Two lamps inside a toy quadcopter's nose should show outside as one even glowing line that wraps round the front. The line fills a gap between the upper and lower shells, from z = 24 to z = 26.3 mm above the ground; the shells are 1 mm thick, close on each other vertically, and have their front face at y = −39.5, their flanks at x = ±15.8 with bevelled corners between, and the gap's ends at y = −24.5. Behind it, the lamps' board reaches to y = −35.5 and x = ±12; 200,000 are needed a year, and none may come out in a crash.

Light has to spread sideways from two points, so I make a light guide of white translucent polycarbonate, which also stands a crash. It is one moulded U that follows the nose and is open to the rear, so it is simply laid in before the shells close.

The visible strip is 2.15 mm high, which leaves 0.15 mm in the gap. Behind the shells it grows into a flange from z = 23.3 to 27, or 0.7 mm past each edge of the gap. The flange can't pass outward, so the band needs no glue or screw. It starts 1.15 mm behind the outer skin, clear of the 1 mm walls, and the whole band is 2.3 mm thick. That leaves 1.7 mm to the board at the front. The ends stop 0.1 mm short of the gap's.

CAD program (CadQuery, mm):

```python
"""Nose band. A light guide between the shells; its flange lies behind both."""

from math import atan2, pi, radians, tan
import cadquery as cq

DRAFT = 0.6
PLAY = 0.15  # each side of a running fit
SLIP = 0.1  # each side of a piece that is laid in
WALL = 1
HALF_WIDTH, SPINE_HALF, BEVEL_DEPTH, BEVEL_BLEND = 16, 12.2, 2.7, 0.8
NOSE_Y = -39.5
BAND_Z, BAND_H, BAND_END_Y, BAND_FLANGE = 24, 2.3, -24.5, 0.7
ARMS = {
    "rear": dict(fork_z=7.4),
}
BAND_TOP = BAND_Z + BAND_H


def slope(angle):
    return tan(radians(angle))


def both_sides(half):
    """A whole outline from its half at +x."""
    return [*half, *((-x, y) for x, y in reversed(half))]


def pad(points, z0, z1):
    """Extrudes a plan from z0 to z1."""
    return cq.Workplane("XY", origin=(0, 0, z0)).polyline(points).close().extrude(z1 - z0)


def flank_x(z, way):
    """The flanks of the upper (way 1) and lower (-1) shell agree at the band."""
    return HALF_WIDTH - (BAND_Z - ARMS["rear"]["fork_z"] + way * (z - BAND_Z)) * slope(DRAFT)


def band_plan(inset, end_y):
    """The nose in plan, so far inside the skin at the band."""
    turn = atan2(BEVEL_DEPTH, HALF_WIDTH - SPINE_HALF)
    x = flank_x(BAND_Z, 1)
    corner_y = NOSE_Y + (x - SPINE_HALF) * tan(turn)
    return both_sides([
        (SPINE_HALF - inset * tan(turn / 2), NOSE_Y + inset),
        (x - inset, corner_y + inset * tan(pi / 4 - turn / 2)),
        (x - inset, end_y),
    ])


light = (
    pad(band_plan(0, BAND_END_Y - SLIP), BAND_Z, BAND_TOP - PLAY)
    .edges("|Z")
    .edges("not >Y")
    .fillet(BEVEL_BLEND)
)
flange = pad(band_plan(WALL + PLAY, BAND_END_Y - SLIP), BAND_Z - BAND_FLANGE, BAND_TOP + BAND_FLANGE)
inside = pad(band_plan(2 * (WALL + PLAY), 0), BAND_Z - 2, BAND_TOP + 2)

result = light.union(flange).cut(inside)
```
